We need 2,000 rocking plates a year to clamp 13 mm punch tangs over 150 mm. Heights are from the punch shoulder, depths forward from the tang's back. The plate rocks 1.7° each way on three 12 mm bolts, 48 mm apart, with 17 mm heads of 10.5 mm ball radius centred 47 high, 28 deep. It grips at 12 to 22 high. A 10 mm thick hand lever turns on a 6 x 24 mm pin, 68.5 high, 22 deep, loading it with 3.8 kN; its stops land 31 deep, reaching 31 mm sideways. Ten catch sections, 7.9 mm high from 3.55 up, slide back 3.5 mm from 18 deep on 4 mm screws, 8.5 high; one may carry 100 N. A 143.5 x 13.5 x 1.5 mm release bar with a 21 x 16 mm tab lies 24 deep. Two 9.5 mm springs push 24 mm either side, 39.5 high. The frame ends 13 deep.

The plate is milled from 42CrMo4, with the jaw hardened and ground. Above the jaw it lies between 16 and 31 mm deep, which leaves 3 mm to rock in front of the frame.

Cone seats of 90° take the ball heads, and 13 mm holes let the plate tilt round the 12 mm shanks. The lever's slot is 47 mm long, so the stops have solid plate beyond its ends. Only the middle rises to 82.5 mm to hold the pin. The ends stop at 64.5 mm, leaving room for fingers behind the lever.

The catch track is open at both ends for a straight cut. Between it and the release bar's recess stands a 2 mm web, which holds the lip under the catches. A punch on a catch's nose levers 100 N up to about 175 N at the lip's edge, 9.2 mm from the web's middle; on the 10.7 mm left beside a screw hole that is about 225 N/mm².

CAD program (build123d, mm):

```python
"""Clamp plate."""

from math import sqrt
from build123d import *

LENGTH = 150
ROOT_R = 1
TANG = 13
PIVOT_PITCH = 48
PIVOT_Z = 47
CAM_Z = 68.5
CLAMP_IN, CLAMP_OUT = 16, 31
CLAMP_FOOT, CLAMP_END_TOP, CLAMP_EDGE = 0.7, 64.5, 0.8
JAW_TOP, HOOK_Y, TAPER_Y = 22, 13.8, 25.3
TRACK_LOW, TRACK_HIGH, TRACK_BACK, TRACK_R = 3.5, 11.5, 22, 0.5
CLAMP_TOP, CREST_X, CREST_R = 82.5, 30, 12  # raised middle
CAM_SLOT_L, CAM_SLOT_W = 47, 10.5
PIN_Y = 22
PIN_D = 6
PIN_DRILL, PIN_DEPTH, PIN_REAMED = 5.8, 25, 24.3
PIN_SCREW_Z = 78
PIN_SCREW = 4
BALL_Y, BALL_R = 28, 10.5  # centre and radius of the pivots' ball seats
PIVOT_HOLE, SEAT_BORE, SEAT_D = 13, 18, 16  # room for shank and head, and the rim of the 90 degree seat
SEAT_Y = BALL_Y - BALL_R * sqrt(2) + SEAT_D / 2
OPENER_X, OPENER_Z, OPENER_HOLE = 24, 39.5, 10.2  # opening springs below the pivots, which also hold the lever open
OPENER_FLOORS = 4, 23.5  # y of the pockets' floors in the frame and in this plate
CATCH_COUNT = 10
CATCH_PITCH = LENGTH / CATCH_COUNT
CATCH_Z = 8.5
CATCH_HOLE = 4.3
NOTCH_Y = 15.5
SHOULDER_L = 10
BAR_T = 1.5
BAR_R = 6.5
BAR_Y = NOTCH_Y + SHOULDER_L - BAR_T
REBATE_L, REBATE_TOP, BAY_W, BAY_TOP = 145, 18.5, 23, 36.5
PIVOTS = [(k * PIVOT_PITCH, PIVOT_Z) for k in (-1, 0, 1)]
OPENERS = [(k * OPENER_X, OPENER_Z) for k in (-1, 1)]
CATCHES = [((k + 0.5) * CATCH_PITCH - LENGTH / 2, CATCH_Z) for k in range(CATCH_COUNT)]
BELOW = (Align.CENTER, Align.CENTER, Align.MAX)
ABOVE = (Align.CENTER, Align.CENTER, Align.MIN)


def rear(y, x=0, z=0):
    """A plane across the holder that faces away from the operator."""
    return Plane((x, y, z), x_dir=(1, 0, 0), z_dir=(0, -1, 0))


def front(y, x=0, z=0):
    """A plane across the holder that faces the operator."""
    return Plane((x, y, z), x_dir=(-1, 0, 0), z_dir=(0, 1, 0))


def rims(part, axis):
    """The edges round the first and the last face along an axis."""
    faces = part.faces().filter_by(axis).sort_by(axis)
    return faces[0].outer_wire().edges() + faces[-1].outer_wire().edges()


def corner(sketch, *point):
    return sketch.vertices().sort_by_distance(point)[0]


def clamp_section():
    with BuildSketch() as section:
        Polygon((HOOK_Y, CLAMP_FOOT), (TAPER_Y, CLAMP_FOOT), (CLAMP_OUT, JAW_TOP), (CLAMP_OUT, CLAMP_TOP), (CLAMP_IN, CLAMP_TOP),
                (CLAMP_IN, JAW_TOP), (TANG, JAW_TOP), (TANG, TRACK_HIGH), (HOOK_Y, TRACK_LOW), align=None)
        fillet(corner(section, CLAMP_IN, JAW_TOP), ROOT_R)
    return section.sketch


def clamp_outline():
    foot_x = CREST_X + CLAMP_TOP - CLAMP_END_TOP  # the crest's flanks fall at 45 degrees
    with BuildSketch() as outline:
        Polygon((0, CLAMP_FOOT), (LENGTH / 2, CLAMP_FOOT), (LENGTH / 2, CLAMP_END_TOP), (foot_x, CLAMP_END_TOP),
                (CREST_X, CLAMP_TOP), (0, CLAMP_TOP), align=None)
        fillet([corner(outline, foot_x, CLAMP_END_TOP), corner(outline, CREST_X, CLAMP_TOP)], CREST_R)
        chamfer(corner(outline, LENGTH / 2, CLAMP_END_TOP), CLAMP_EDGE)
        mirror(about=Plane.YZ)
    return outline.sketch


def rebate_outline():
    with BuildSketch() as outline:
        Polygon((0, 0), (REBATE_L / 2, 0), (REBATE_L / 2, REBATE_TOP), (BAY_W / 2, REBATE_TOP), (BAY_W / 2, BAY_TOP), (0, BAY_TOP), align=None)
        fillet([corner(outline, REBATE_L / 2, REBATE_TOP), corner(outline, BAY_W / 2, BAY_TOP)], BAR_R)
        fillet(corner(outline, BAY_W / 2, REBATE_TOP), ROOT_R)
        mirror(about=Plane.YZ)
    return outline.sketch


section, outline, rebate = clamp_section(), clamp_outline(), rebate_outline()
with BuildPart() as clamp:
    with BuildSketch(Plane.YZ):
        add(section)
    extrude(amount=LENGTH / 2, both=True)
    chamfer(rims(clamp, Axis.X), CLAMP_EDGE)
    with BuildSketch(rear(CLAMP_OUT)):
        add(outline)
    extrude(amount=CLAMP_OUT, mode=Mode.INTERSECT)
    with BuildSketch(Plane.YZ), Locations((0, TRACK_LOW)):
        RectangleRounded(TRACK_BACK, TRACK_HIGH - TRACK_LOW, TRACK_R, align=Align.MIN)
    extrude(amount=LENGTH / 2, both=True, mode=Mode.SUBTRACT)
    with BuildSketch(rear(CLAMP_OUT, z=CAM_Z)):
        SlotOverall(CAM_SLOT_L, CAM_SLOT_W)
    extrude(amount=CLAMP_OUT, mode=Mode.SUBTRACT)
    with Locations((0, PIN_Y, CLAMP_TOP)):
        Cylinder(PIN_D / 2, PIN_REAMED, align=BELOW, mode=Mode.SUBTRACT)
        Cylinder(PIN_DRILL / 2, PIN_DEPTH, align=BELOW, mode=Mode.SUBTRACT)
    with Locations(front(SEAT_Y)), Locations(PIVOTS):
        Cylinder(SEAT_BORE / 2, CLAMP_OUT, align=ABOVE, mode=Mode.SUBTRACT)
        CounterSinkHole(PIVOT_HOLE / 2, SEAT_D / 2, counter_sink_angle=90)
    with Locations(front(PIN_Y, z=PIN_SCREW_Z)):
        Cylinder(PIN_SCREW / 2, CLAMP_OUT, align=ABOVE, mode=Mode.SUBTRACT)
    with BuildSketch(rear(CLAMP_OUT)):
        add(rebate)
    extrude(amount=CLAMP_OUT - BAR_Y, mode=Mode.SUBTRACT)
    with Locations(front(BAR_Y)), Locations(CATCHES):
        Hole(CATCH_HOLE / 2)
    with Locations(rear(OPENER_FLOORS[1])), Locations(OPENERS):
        Cylinder(OPENER_HOLE / 2, TANG, align=ABOVE, mode=Mode.SUBTRACT)

result = clamp.part
```
